This part takes the drive from a toy's gearbox out to a leg crank, and on its way moves a plate in a circle of 1.3 mm radius. Distances are from the toy's middle plane. The gearbox shaft ends between 10.4 and 16.4 mm; the crank's spigot lies between 43 and 49. Both are 5.4 mm round with a flat 1.85 mm from the axis, facing the same way. From the spigot two prongs, 3.3 by 2.2 mm together, reach inward and catch with 0.3 mm barbs at 38 mm. The plate, from 16.8 to 18.8 mm, has a 12.25 mm eye, whose centre must lie toward the flats; it goes on from the inner end. A fixed rib from 20.45 to 22.25 mm, with a notch of 5.1 mm radius, is there to stop outward drift. A 3 mm ring with a 7.64 mm hexagonal hole sits at 39.3 mm. The torque reaches 0.12 N·m; 120,000 a year.

A tube with a built-in eccentric does both jobs. I mould it in PC, which is tough enough for tight sockets and latching barbs.

Each end has a 6 mm deep socket with one flat, so shaft and crank can enter in one position only. The wall round the inner socket is about 1.6 mm.

The eccentric must enclose the 8.8 mm tube at an offset of 1.3 mm, which takes a radius of at least 5.7 mm; 12 mm diameter does it and fits the plate's eye. A cone on its inner side leads it in.

Outside the eccentric is a flange, 14 mm across and 1.3 mm thick. It sits 0.2 mm from the plate and 0.15 mm from the fixed rib, so it holds both the plate and this part in place.

The outer end is a hexagon for the ring. Inside, the two core pins of the mould meet at the step that the crank's barbs catch. The undercut therefore needs no slide.

CAD program (CadQuery, mm):

```python
"""Shaft extension, along z from its inner end, which lies 10.4 mm from the toy's middle plane."""

import math
import cadquery as cq

DRAFT = 1  # degrees
FINE_DRAFT = 0.6  # ribs, bosses and bores
GAP = 0.2  # between faces that pass each other
SLIP = 0.05  # latched pins in their sockets, on the diameter
LEAD_IN = 0.3
LATCH_BARB = 0.3  # of the crank's prongs
SEAT_L = 3  # length over which a socket grips
SHAFT_D = 5.4
SHAFT_FLAT = 1.85  # from the axis
SHAFT_END = 16.4
SOCKET_L = 6
EXTENSION_X = (SHAFT_END - SOCKET_L, 49)
EXTENSION_D = 8.8
EXTENSION_HEX = 7.7
RING_X = 39.3
THROW = 1.3  # offset of the eccentric from the axis
ECCENTRIC_D = 12
FLANGE = (14, 1.3)  # outside the eccentric: diameter, thickness
CRANK_TAIL = (3.3, 2.2, 5, 1)  # two prongs that latch in the extension: width, thickness, length to the barbs, slit
YOKE_X = (16.8, 18.8)  # cheeks of the action plate


def slope(angle):
    return math.tan(math.radians(angle))


def taper(d, start, end, at=(0, 0), angle=FINE_DRAFT):
    """A round boss or cored hole along z, d across at start and drafted toward end."""
    length = abs(end - start)
    cone = cq.Solid.makeCone(
        d / 2, d / 2 - length * slope(angle), length, cq.Vector(*at, start), cq.Vector(0, 0, end - start)
    )
    return cq.Workplane(obj=cone)


def mouth(d, face, way):
    """The lead-in of a hole that runs from a face along z (way = 1) or against it (way = -1)."""
    return taper(d + 2 * LEAD_IN, face, face + way * (LEAD_IN + 0.1), angle=45)


def section(plane, extra=0):
    """The shaft's outline, a circle with one flat toward +y, grown by extra all round."""
    r, flat = SHAFT_D / 2 + extra, SHAFT_FLAT + extra
    x = math.sqrt(r**2 - flat**2)
    return plane.moveTo(-x, flat).threePointArc((0, -r), (x, flat)).close()


def flatted(root, tip):
    """A socket of the shaft line along z: round with one flat, toward +y, and parallel at its tip."""
    way = math.copysign(1, root - tip)
    flare = abs(root - tip) - SEAT_L
    seat = section(cq.Workplane("XY", origin=(0, 0, tip))).extrude(way * SEAT_L)
    entry = section(cq.Workplane("XY", origin=(0, 0, tip + way * SEAT_L))).workplane(offset=way * flare)
    return seat.union(section(entry, flare * slope(FINE_DRAFT)).loft(ruled=True))


CATCH_Z = EXTENSION_X[1] - EXTENSION_X[0] - SOCKET_L - CRANK_TAIL[2]  # the step in the extension that the crank's barbs catch

(start, end), (tail_w, tail_t, _, _) = EXTENSION_X, CRANK_TAIL
cam, flange, ring, length = YOKE_X[0] - GAP - start, YOKE_X[1] + GAP - start, RING_X - start, end - start

extension = (
    taper(EXTENSION_D, cam, 0, angle=DRAFT)
    .union(taper(ECCENTRIC_D + 0.04, flange, cam, (0, THROW), DRAFT))
    .union(taper(ECCENTRIC_D + 0.04 - 2 * (flange - cam) * slope(DRAFT), cam, cam - 1.2, (0, THROW), 35))  # leads it into the action plate
    .union(taper(FLANGE[0], flange, flange + FLANGE[1], (0, THROW), DRAFT))
    .union(taper(EXTENSION_D + 0.55, flange + FLANGE[1], ring))
    .union(
        cq.Workplane("XY", origin=(0, 0, ring))
        .polygon(6, EXTENSION_HEX / math.cos(math.pi / 6))
        .extrude(length - ring, taper=0.5)
    )
    .faces(">Z")
    .edges()
    .chamfer(0.2)
)

for face, way in ((0, 1), (length, -1)):
    extension = extension.cut(flatted(face, face + way * SOCKET_L)).cut(mouth(SHAFT_D + 0.1, face, way))

pocket = cq.Sketch().rect(tail_w + 2 * LATCH_BARB + 0.75, tail_t + 0.7).vertices().fillet(0.5)
extension = extension.cut(
    cq.Workplane("XY", origin=(0, 0, SOCKET_L)).placeSketch(pocket).extrude(CATCH_Z - SOCKET_L, taper=0.5)
)

half_w, half_t = (tail_w + SLIP) / 2, tail_t / 2 + SLIP
slot_l = length - SOCKET_L - CATCH_Z
widening = slot_l * slope(FINE_DRAFT)
extension = extension.cut(
    cq.Workplane("XY", origin=(0, 0, CATCH_Z))
    .rect(2 * half_w, 2 * half_t)
    .workplane(offset=slot_l)
    .rect(2 * (half_w + widening), 2 * (half_t + widening))
    .loft(ruled=True)
)

result = extension
```
